We need the small half of a compound gear that turns freely on a fixed 1.2 mm hardened pin, in grease, at up to 4,500 rpm.

Heights are from the pad it rests on. Its own wheel, bronze, 0.5 mm thick with a 2.5 mm hole, sits from 0.1 to 0.6 mm and must never slip or work off. The wheel it drives has 31 teeth, module 0.3, profile shift -0.5, on an axis 5.85 mm away, and occupies 0.95 to 2.15 mm. A second gear on the same pin rests on this one's upper end, at 2.4 mm.

Torque at stall is 16 mN m, which puts 12 N on the driven wheel's teeth. The driven wheel is bronze and is lowered into mesh from above during assembly. 100,000 pieces a year are required.

Centre distance and module give 39 teeth in all, so this pinion has 8. A shift of +0.5 limits undercut and leaves 0.365 mm of metal between tooth root and the 1.22 mm bore.

At 12 N over a 1.2 mm face, bronze on bronze sees about 800 MPa at stall. That is hard bronze's limit, accepted for a brief peak, and it saves a hardening step.

The part is turned from bar and hobbed over its full 2.4 mm, with nothing for the hob to run into. For the lowest 0.6 mm the teeth are turned down to a 2.52 mm stub. It presses into the wheel up to the shoulder, and the tooth tips grip like a knurl.

A press this short is not safe alone, so the stub's end is riveted out to 2.8 mm below the wheel. The press closes the bore by about 0.01 mm, half its play on the pin, so the bore is then lapped back to 1.22 mm. The upper tooth ends have a 0.2 mm chamfer to help the next wheel into mesh.

The model, in CadQuery:

```python
"""Bottom pinion."""

import math
import cadquery as cq

MODULE = 0.3  # that of the wheel it drives
PRESSURE_ANGLE = 20
SHIFT = 0.5  # plus on the pinions, minus on the wheels
BACKLASH = 0.01  # off the thickness of each tooth
TOPPING = 0.1  # off the pinions' diameter, to keep a land on the tips
PINION_TEETH = 8
BOTTOM_FACE = 0.5
CENTRE_FACE = 1.2
WHEEL_GAP = 0.35  # between wheels that overlap
RUNNING_PLAY = 0.02  # on the diameter
BOTTOM_HOLE = 2.5  # reamed; the stub's teeth grip it like a knurl
PRESS = 0.02  # interference of the stub in its wheel, on the diameter
RIVET_D = 2.8  # the bottom wheel is too thin for a press alone: the ends of its stub's teeth are riveted over
BREAK = 0.1  # chamfer on small turned edges; a stub stands out of its wheel by as much
TOOTH_LEAD = 0.2  # chamfer where a wheel slides into mesh
BOTTOM_Z = 14.85
CENTRE_Z = BOTTOM_Z + BOTTOM_FACE + WHEEL_GAP
TOP_Z = CENTRE_Z + CENTRE_FACE + WHEEL_GAP
BOTTOM_PINION_L = TOP_Z - BOTTOM_Z
PIN_D = 1.2
PIN_BORE = PIN_D + RUNNING_PLAY


def polar(radius, angle):
    return radius * math.cos(math.radians(angle)), radius * math.sin(math.radians(angle))


def pinion_d(teeth):
    return MODULE * (teeth + 2 + 2 * SHIFT) - TOPPING


def tooth_gap(teeth, shift, tip_d, length, backlash=BACKLASH):
    """One gap of an involute pinion, centred on +X."""
    pitch_r = MODULE * teeth / 2
    alpha = math.radians(PRESSURE_ANGLE)
    base_r = pitch_r * math.cos(alpha)
    root_r = pitch_r - MODULE * (1.25 - shift)
    half_tooth = (math.pi / 2 + 2 * shift * math.tan(alpha) - backlash / MODULE) / teeth

    def flank(r):
        roll = math.acos(min(1, base_r / r))
        return polar(r, math.degrees(math.pi / teeth - half_tooth - (math.tan(alpha) - alpha) + (math.tan(roll) - roll)))

    foot_r, end_r = root_r + 0.45 * MODULE, tip_d / 2 + BACKLASH
    upper = [flank(foot_r + (end_r - foot_r) * k / 5) for k in range(6)]
    lower = [(x, -y) for x, y in upper]

    # The hob leaves a pinion's root deep at its sides, where the wheel's tips pass
    foot_x, foot_y = upper[0]
    corner_x = root_r - (foot_x - root_r) / 6

    def root(t):
        """A point of the root: a cubic Bezier curve with weights 1, 2, 2, 1."""
        a, b, c, d = (1 - t) ** 3, 6 * t * (1 - t) ** 2, 6 * t**2 * (1 - t), t**3
        total = a + b + c + d
        return (foot_x * (a + d) + corner_x * (b + c)) / total, foot_y * (c + d - a - b) / total

    return (
        cq.Workplane("XY")
        .moveTo(*upper[0])
        .spline(upper[1:], includeCurrent=True)
        .lineTo(end_r + MODULE, 0)
        .lineTo(*lower[-1])
        .spline(lower[-2::-1], includeCurrent=True)
        .spline([root(k / 12) for k in range(1, 13)], includeCurrent=True)
        .close()
        .extrude(length)
    )


teeth = PINION_TEETH
length = BOTTOM_PINION_L
face = BOTTOM_FACE
hole = BOTTOM_HOLE
bore = PIN_BORE
rivet_d = RIVET_D

tip_d = pinion_d(teeth)
stub_r, tip_r, shoulder = (hole + PRESS) / 2, tip_d / 2, face + BREAK
gear = (
    cq.Workplane("XZ")
    .polyline([
        (bore / 2, BREAK), (bore / 2 + BREAK, 0), (rivet_d / 2, 0), (rivet_d / 2, BREAK),
        (stub_r, BREAK), (stub_r, shoulder), (tip_r, shoulder),
        (tip_r, length - TOOTH_LEAD), (tip_r - TOOTH_LEAD, length), (bore / 2, length),
    ])
    .close()
    .revolve(360, (0, 0, 0), (0, 1, 0))
)

# A tooth stays on +X
gap = tooth_gap(teeth, SHIFT, tip_d, length)
for i in range(teeth):
    gear = gear.cut(gap.rotate((0, 0, 0), (0, 0, 1), (i + 0.5) * 360 / teeth))

result = gear
```
